A thumb sets a winch's ratchet with this part: wind in, neutral or pay out, 42° apart. It turns on an 11.85 mm stud in a 2.9 mm gap beside the frame wall. Angles are anticlockwise about the stud, seen from the crank side, from the line to the slow shaft, 29 mm away. A 22 mm bush on that shaft is there to end the travel. A detent spring presses a round wire loop, 10 mm across, toward the stud at 125°; in each setting the loop's centre rests 21.5 mm out. The pawl's spring pulls on a 4 mm grooved pin that this part holds, at 38 mm and 186° in neutral, with the hook 16.5 mm from the wall. The thumb should need under 20 N, outdoors. Yearly need: 20,000.

The outline combines a cam, stops and a thumb piece, which would take much cutting from bar but is free in a powder die. So it is sintered steel, pressed with its boss, drilled for the pin and blackened.

The plate is 2.5 mm thick, which leaves 0.4 mm of play in the gap. Its 12 mm bore turns freely on the stud. Three square notches, 42° apart, are cut into a cam of 18.8 mm radius. Their flanks stand at 45° to the spring's push, so the loop seats on both flanks without play, yet rides out when the thumb pushes. The force depends on grease: a dry cam is expected to exceed 20 N.

The two corners of the plate that face the shaft meet the bush at the ends of travel. The thumb piece reaches 44 mm from the stud and is 12.5 mm wide. A 9 mm boss, 7.5 mm high, gives the pin a 7 mm deep hole, more than the thin plate could offer.

The model, in CadQuery:

```python
"""Lever."""

from math import cos, radians, sin
import cadquery as cq


def polar(radius, angle):
    return radius * cos(radians(angle)), radius * sin(radians(angle))


SHEET = 4
FRAME_W = 96
INSIDE = FRAME_W / 2 - SHEET
GEAR_FACE = INSIDE - 4
WHEEL_W = 8
PAWL_NEUTRAL = -43
RATCHET_FACE = GEAR_FACE - WHEEL_W - 1
PAWL_T = 6
PAWL_FACE = RATCHET_FACE - 0.5
PLAY = 0.2
LEVER_THROW, LEVER_T, LEVER_BORE, LEVER_HUB_R = 42, 2.5, 12, 9
THUMB_ANGLE, THUMB_L, THUMB_W = 6, 44, 12.5
HORN = [((22.5, 8.6), 0), ((0.5, 24.8), 6), ((-6.5, 21.6), 6), ((-11.1, 16.8), 1)]  # corners and their radii
CAM_R, CAM_SWEEP, NOTCH_PLAY, BOSS_D, BOSS_H = 18.8, 130, 0.6, 9, 7.5
POST_R = 38
POST_D = 4
POST_L = 16
POST_HEAD = 2.7
SPRING_LEVEL = PAWL_FACE - PAWL_T / 2
POST_DEPTH = SPRING_LEVEL - POST_HEAD + POST_L - (INSIDE - PLAY - LEVER_T - BOSS_H)
POST_AT = polar(POST_R, THUMB_ANGLE)
DETENT_WIRE = 2
LOOP_R = 4
LOOP_CENTRES = 21.5
LOOP_ANGLE = -98


def lever_plate():
    """In neutral the slow shaft lies along -x. The hidden side is a cam with three square notches for the detent."""
    notch, thumb = 2 * (LOOP_R + NOTCH_PLAY) + DETENT_WIRE, THUMB_L - THUMB_W / 2
    cam_start = polar(CAM_R, -CAM_SWEEP)
    plate = (
        cq.Workplane("XY")
        .moveTo(*cam_start)
        .threePointArc(polar(CAM_R, -CAM_SWEEP / 2), (CAM_R, 0))
        .polyline([corner for corner, radius in HORN] + [(0, 0)], includeCurrent=True)
        .close()
        .extrude(-LEVER_T)
    )
    for corner, radius in [*HORN[1:], (cam_start, 1)]:
        plate = (
            plate.edges("|Z")
            .edges(cq.selectors.NearestToPointSelector((*corner, -LEVER_T / 2)))
            .fillet(radius)
        )
    hub = cq.Workplane("XY").circle(LEVER_HUB_R).extrude(-LEVER_T)
    thumb_piece = (
        cq.Workplane("XY")
        .center(*polar(thumb / 2, THUMB_ANGLE))
        .slot2D(thumb + THUMB_W, THUMB_W, THUMB_ANGLE)
        .extrude(-LEVER_T)
    )
    notches = (
        cq.Workplane("XY")
        .polarArray(
            LOOP_CENTRES + NOTCH_PLAY * 2 ** 0.5,
            LOOP_ANGLE - PAWL_NEUTRAL - LEVER_THROW,
            2 * LEVER_THROW,
            3,
        )
        .polygon(4, notch * 2 ** 0.5)
        .extrude(-LEVER_T)
        .edges("|Z")
        .fillet(2)
    )
    return plate.union(hub).union(thumb_piece).cut(notches)


drilled = True

bore = cq.Workplane("XY").circle(LEVER_BORE / 2).extrude(-LEVER_T)
boss_end = cq.Workplane("XY", origin=(*POST_AT, -LEVER_T - BOSS_H))
lever = lever_plate().cut(bore).union(boss_end.circle(BOSS_D / 2).extrude(BOSS_H))
if drilled:
    lever = lever.cut(boss_end.circle(POST_D / 2).extrude(POST_DEPTH))

result = lever
```
